At up to 1,750 r/min this shaft turns the barrel of an axial piston pump; it goes in from the front with its ball bearing fitted. Behind the pump's mounting face it carries a 35 x 80 x 21 ball bearing from 7 to 28 mm, two hubs with internal splines, module 1, 30 teeth and 25 degrees pressure angle, at 62 to 67 and 68 to 82 mm, and a needle bearing for a 20 mm shaft at 139 to 164 mm; a tilting plate leaves 35 mm clear at 56 mm. A 35 mm lip seal runs about 1 mm behind the face, and the end, 22.22 mm with a 6.35 mm square key 36 mm long, stops 59 mm ahead of it; torque reaches 123 N m, the barrel pushes sideways with 6.4 kN at 75 mm, and 1,500 are needed a year.

Needles, seal lip and spline hubs all run or bear on the shaft itself, which asks for a hard surface over a tough core. It is turned from 16MnCr5, hobbed, case-hardened and ground.

Between bearing centres 134 mm apart, the side force gives 6.4 kN x 57.5 x 76.5 / 134 = 210 N m. On the 27.5 mm root of the spline that is 103 MPa. Torque gives about 97 MPa in the 18.6 mm round left beside the keyway.

One spline serves both hubs. The body on each side of it is 27.4 mm, just below the tooth roots, so the hob can run out.

The ball bearing sits on 35.01 mm between a 44 mm collar and a circlip. The seal's track ahead of it is 34.9 mm, so the bearing slides over without marking it. The keyway is open at the shaft's end, and centre holes at both ends hold the shaft for grinding.

The part in CadQuery (millimetres):

```python
"""Shaft."""

import math
import cadquery as cq

SHAFT_D, SHAFT_END = 22.22, 59
KEY_W = 6.35
KEYWAY_L = 40
KEYWAY_DEPTH = 3.6
JOINT_X = -143
BEARING_BORE = 35
BEARING_W = 21
BEARING_X = -7
BEARING_FIT = 0.01
NEEDLE_BORE = 20
NEEDLE_L = 25
NEEDLE_PROUD = 4
NEEDLE_X = JOINT_X + NEEDLE_PROUD
SEAL_TRACK = 34.9
PRESS = 0.03
MODULE, TEETH, PRESSURE_ANGLE, BACKLASH, SPLINE, RUN_OUT = 1, 30, 25, 0.1, (-86, -59), 10
SHAFT_BODY, COLLAR_D, COLLAR_T, CENTRE_D = 27.4, 44, 3, 5


def polar(radius, angle):
    return radius * math.cos(math.radians(angle)), radius * math.sin(math.radians(angle))


def section(points):
    """The half section (r, z) of a round piece; a third number is the radius of the arc that ends there."""
    half = cq.Workplane("XZ").moveTo(*points[0][:2])
    for p in points[1:]:
        half = half.radiusArc(p[:2], p[2]) if len(p) > 2 else half.lineTo(*p)
    return half.close()


def relief(d, start, width, depth):
    """What a groove takes from a diameter."""
    ring = section([(d / 2 - depth, start), (d, start), (d, start + width), (d / 2 - depth, start + width)])
    return ring.revolve(360, (0, 0, 0), (0, 1, 0))


def spline_points(inner, outer, backlash):
    """Root, pitch and tip points of each involute flank."""
    pitch_r, angle = MODULE * TEETH / 2, math.radians(PRESSURE_ANGLE)

    def half_tooth(r):
        local = math.acos(pitch_r * math.cos(angle) / r)
        return math.degrees((math.pi * MODULE / 2 - backlash) / (2 * pitch_r) + math.tan(angle) - angle - math.tan(local) + local)

    flank = (inner, pitch_r, outer)
    return [[polar(r, 360 * k / TEETH + side * half_tooth(r)) for r in flank[::-side]] for k in range(TEETH) for side in (-1, 1)]


SPLINE_D = MODULE * (TEETH + 2)
SHAFT_TAIL, SHAFT_STEP = NEEDLE_X - NEEDLE_L - 1, 8
COLLAR_X = BEARING_X - BEARING_W
SHAFT_GROOVE_D, SHAFT_GROOVE_W = 33, 1.6  # DIN 471


def shaft_outline():
    """From the tail to the keyed end; z = 0 is the pump's mounting face, and z points to the keyed end."""
    tail, seat, track, end = (d / 2 for d in (NEEDLE_BORE, BEARING_BORE + BEARING_FIT, SEAL_TRACK, SHAFT_D))
    body, teeth = SHAFT_BODY / 2, SPLINE_D / 2
    return [(tail - 1, SHAFT_TAIL), (tail, SHAFT_TAIL + 1), (tail, NEEDLE_X + 1), (body, NEEDLE_X + 5),
            (body, SPLINE[0]), (teeth, SPLINE[0] + 2.3), (teeth, SPLINE[1] - 2.3), (body, SPLINE[1]), (body, SPLINE[1] + RUN_OUT), (teeth, SPLINE[1] + RUN_OUT + 6),
            (teeth, COLLAR_X - COLLAR_T - 3), (teeth + 3, COLLAR_X - COLLAR_T, 3), (COLLAR_D / 2, COLLAR_X - COLLAR_T), (COLLAR_D / 2, COLLAR_X),
            (seat, COLLAR_X), (seat, BEARING_X), (track, BEARING_X + SHAFT_GROOVE_W), (track, SHAFT_STEP - 2), (track - 1, SHAFT_STEP), (end + 2, SHAFT_STEP), (end, SHAFT_STEP + 2, 2),
            (end, SHAFT_END - 1), (end - 1, SHAFT_END)]


cone = CENTRE_D / 2 / math.tan(math.radians(30))

flanks = spline_points(MODULE * (TEETH / 2 - 1.25), SPLINE_D / 2 + 0.1, BACKLASH)
gaps = cq.Workplane("XY", origin=(0, 0, SPLINE[0])).circle(SPLINE_D).moveTo(*flanks[0][0]).threePointArc(*flanks[0][1:])
for root, pitch, tip in flanks[1:]:
    gaps = gaps.lineTo(*root).threePointArc(pitch, tip)
gaps = gaps.close().extrude(SPLINE[1] - SPLINE[0])

keyway = (
    cq.Workplane("XZ", origin=(0, -(SHAFT_D / 2 - KEYWAY_DEPTH), SHAFT_END))
    .slot2D(2 * KEYWAY_L, KEY_W - PRESS, 90)
    .extrude(KEY_W)
)

shaft = (
    section([(0, SHAFT_TAIL + cone), (CENTRE_D / 2, SHAFT_TAIL), *shaft_outline(), (CENTRE_D / 2, SHAFT_END), (0, SHAFT_END - cone)])
    .revolve(360, (0, 0, 0), (0, 1, 0))
    .cut(gaps)
    .cut(relief(BEARING_BORE, BEARING_X, SHAFT_GROOVE_W, (BEARING_BORE - SHAFT_GROOVE_D) / 2))
    .cut(keyway)
)

result = shaft
```
